A quarter-turn valve needs a fixed ring round its handle hub that locks the handle at 0, 45 and 90 degrees and stops it at both ends. Heights are from the body's top flat, radii from the stem.

The flat is 30 mm long, on a body 20 mm thick with parallel sides. At 0 degrees the handle stands square to those sides; seen from above, it swings clockwise to 90. The hub is 23 mm in diameter and 35 mm high. Through it, at height 25.5, slides a 9.9 mm handle rod. Opposite the handle the rod ends in a sprung 6.2 mm tip that reaches radius 14. A 9.4 mm shoulder behind it, at radius 10.7, should come to rest on the ring. With the handle locked at 45 degrees, a key must reach an M6 set screw in the hub, on the tip's side at height 9.

Torque on the locked handle: 13 N m. The ring should lift off with the handle, without fasteners of its own. 3,000 a year; it is wiped with alcohol.

The ring passes 13 N m from the rod's tip to the body without a screw. I turn it from 304 tube, 30 mm outside with a 23.2 mm bore for the hub, then mill and drill it.

Two legs, 20.2 mm apart and 4.5 long, straddle the body and take the torque. Above, the wall is cut away down to height 20 over the handle's swing. The rod passes 0.55 mm over that floor, so the ring cannot climb off while the handle is on. The two ends of the cutaway meet the rod at 0 and 90 degrees; their roots have a 5 mm radius.

Three 6.8 mm holes at height 25.5 take the tip. At 13 N m it pushes with about 1,060 N, or some 70 MPa on the hole's side. About 2.2 mm of wall remains between holes at the bore, and the shoulder lands there, clear of the next hole. A 7.5 mm hole at height 9, under the middle one, admits the key.

The model, in build123d:

```python
"""Index sleeve."""

from build123d import *

PLATE_T = 10
SLEEVE_D, SLEEVE_BORE, SLEEVE_H, SLEEVE_ROUND = 30, 23.2, 34.5, 0.8
LEG_L, LEG_GAP = 4.5, 2 * PLATE_T + 0.2
ROD_Z, SCREW_Z = 25.5, 9
STROKE = 90
LOCK_ANGLES = (0, STROKE / 2, STROKE)
LOCK_HOLE_D, ACCESS_D, HOLE_CHAMFER = 6.8, 7.5, 0.7
HUB_GAP = 0.5
GUIDE_D, ROD_PLAY = 10, 0.1
ROD_D = GUIDE_D - ROD_PLAY
CUTAWAY_Z = ROD_Z - GUIDE_D / 2 - HUB_GAP  # the rod passes over it and keeps the sleeve down
CUTAWAY_FILLET = 5  # at the root of each stop
UP = (Align.CENTER, Align.CENTER, Align.MIN)
DOWN = (Align.CENTER, Align.CENTER, Align.MAX)


def sleeve_wall(angle, z):
    """Tangent plane on the sleeve, where the tip points at that angle of the handle."""
    out = Vector(1, 0, 0).rotate(Axis.Z, -angle)
    return Plane(out * SLEEVE_D / 2 + (0, 0, z), x_dir=(0, 0, 1), z_dir=out)


SLEEVE_HOLES = [(sleeve_wall(a, ROD_Z), LOCK_HOLE_D) for a in LOCK_ANGLES] + [(sleeve_wall(STROKE / 2, SCREW_Z), ACCESS_D)]

# The cutaway's two ends stop the rod, open and shut
with BuildPart() as cutaway:
    with Locations((ROD_D / 2, -ROD_D / 2, CUTAWAY_Z)):
        Box(SLEEVE_D, SLEEVE_D, SLEEVE_H, align=(Align.MAX, Align.MIN, Align.MIN))
    fillet(cutaway.edges().group_by(Axis.Z)[0], CUTAWAY_FILLET)
with BuildPart() as sleeve:
    with Locations((0, 0, -LEG_L)):
        Cylinder(SLEEVE_D / 2, LEG_L + SLEEVE_H, align=UP)
    fillet(sleeve.edges().filter_by(GeomType.CIRCLE), SLEEVE_ROUND)
    Hole(SLEEVE_BORE / 2)
    Box(LEG_GAP, 2 * SLEEVE_D, LEG_L, align=DOWN, mode=Mode.SUBTRACT)
    add(cutaway.part, mode=Mode.SUBTRACT)
    for wall, d in SLEEVE_HOLES:
        with Locations(wall):
            CounterSinkHole(d / 2, d / 2 + HOLE_CHAMFER, SLEEVE_D / 4, 90)

result = sleeve.part
```
